In a cup stacker, one member rides up and down on two upright rails and carries the tipping head in front of it. Please design that member.

- Datum: midway between the rails, at the member's mid-height; x across, z up.
- Four guide carriages at x = ±680, z = ±40 mm. Each has M5 threads, 32 mm apart across and 36 mm upright.
- Two head arms at x = -477.5 and 417.5 mm, each with M6 threads at z = -55, 0 and 55 mm.
- The lifting belt's bracket at x = 511 mm, with M6 threads at z = -65 and -15 mm.
- A cable chain's end at x = 610 mm, held by M5 screws at z = -65 and -35 mm.
- Everything that moves weighs about 25 kg and accelerates at 10 m/s².
- 60 a year.

All the neighbours bolt to one upright plane, so a single flat plate standing on edge serves. It is laser-cut from 15 mm 6061-T6, 1,412 x 160 mm. The laser marks every hole in the same setting, which keeps their positions true over the whole width. They are too small to cut cleanly in 15 mm plate, so they are then drilled, and the chain's two are tapped M5.

The belt lifts near one end, so the far head arm bends the plate. Taking half the moving mass there, 12.5 x 20 = 250 N acts 988 mm from the belt: 247 N m. At a window the section modulus is 54,700 mm³, which gives 4.5 MPa. The strips above and below the window also carry the 250 N across it, half each: 125 N x 85 mm on 3,610 mm³ adds 2.9 MPa, so the stress is 7.4 MPa. Standing on edge, the plate has far more strength than it needs in that direction.

That allows four windows of 170 x 84 mm between the arms. They bring the mass from 9.1 to 6.9 kg, which the lift motor would otherwise raise every cycle. Strips 38 mm high remain above and below. The ends stay solid for carriages, arms and belt bracket.

The model, in CadQuery:

```python
"""Cross beam, drawn lying flat about the brief's datum: x runs across, y is the brief's z, and z = 0 is the rear face, which bears on the guide carriages."""

import math
import cadquery as cq

SIDES = (-1, 1)
CLEAR = {3: 3.4, 4: 4.5, 5: 5.5, 6: 6.6, 8: 9, 10: 11, 12: 13.5, 24: 26}  # ISO 273 medium
BLOCK_ALONG, BLOCK_ACROSS = 36, 32  # size 20 carriage, ISO 12090-1
LIFT_PULLEY_TEETH = 30
BELT_PITCH, BELT_T, CORD_DEPTH = 10, 2.3, 0.95  # AT10
CHAIN_END_L = 60
CHAIN_BOLTS = (30, 0)
FRAME_X0 = -1180
BAY_W = 1740
BAY_X = FRAME_X0 + BAY_W / 2
POST_XS = (-960, 400)
PORTAL_X, PORTAL_W = sum(POST_XS) / 2, POST_XS[1] - POST_XS[0]
CROSS_H, CROSS_T, CROSS_Z, LIFT_BLOCK_PITCH = 160, 15, 1820, 80
LIFT_BELT_X = 290
DOG_T = 20
DOG_Z = 1720
DOG_UP = 60
DOG_BOLTS = 50
LIFT_CHAIN_AT = (330, 605, 1280)
FLIP_HALF = 440
FLIP_ARM_T = 15
FLIP_ARM_BOLTS = 55


def grid(dx, dy, x=0, y=0):
    """The corners of a rectangle about (x, y); two points if a side is 0."""
    return sorted({(x + i * dx / 2, y + j * dy / 2) for i in SIDES for j in SIDES})


def row(count, pitch, x=0, y=0):
    return [(x + (k - (count - 1) / 2) * pitch, y) for k in range(count)]


def tip_radius(teeth):
    return round(teeth * BELT_PITCH / (2 * math.pi) - CORD_DEPTH, 1)


DOG_X = LIFT_BELT_X - tip_radius(LIFT_PULLEY_TEETH) - BELT_T  # its face on the belt's back
CROSS_BLOCK_BOLTS = [p for x, y in grid(PORTAL_W, LIFT_BLOCK_PITCH) for p in grid(BLOCK_ACROSS, BLOCK_ALONG, x, y)]
CROSS_BOLTS = ([(BAY_X - PORTAL_X + s * (FLIP_HALF + FLIP_ARM_T / 2), k * FLIP_ARM_BOLTS) for s in SIDES for k in (-1, 0, 1)]
               + grid(0, DOG_BOLTS, DOG_X - DOG_T / 2 - PORTAL_X, DOG_Z + DOG_UP - CROSS_Z))
CROSS_CHAIN_Z = CROSS_Z - (CROSS_H - CHAIN_END_L) / 2

windows = (
    cq.Workplane("XY")
    .pushPoints(row(4, 205, BAY_X - PORTAL_X))
    .rect(170, 84)
    .extrude(CROSS_T)
    .edges("|Z")
    .fillet(20)
)

beam = (
    cq.Workplane("XY")
    .rect(PORTAL_W + 52, CROSS_H)
    .extrude(CROSS_T)
    .edges("|Z")
    .fillet(6)
    .cut(windows)
    .faces(">Z")
    .workplane(origin=(0, 0, 0))
    .pushPoints(CROSS_BLOCK_BOLTS)
    .hole(CLEAR[5])
    .pushPoints(CROSS_BOLTS)
    .hole(CLEAR[6])
    .pushPoints(grid(*CHAIN_BOLTS[::-1], LIFT_CHAIN_AT[0] - PORTAL_X, CROSS_CHAIN_Z - CROSS_Z))
    .hole(5)
)

result = beam
```
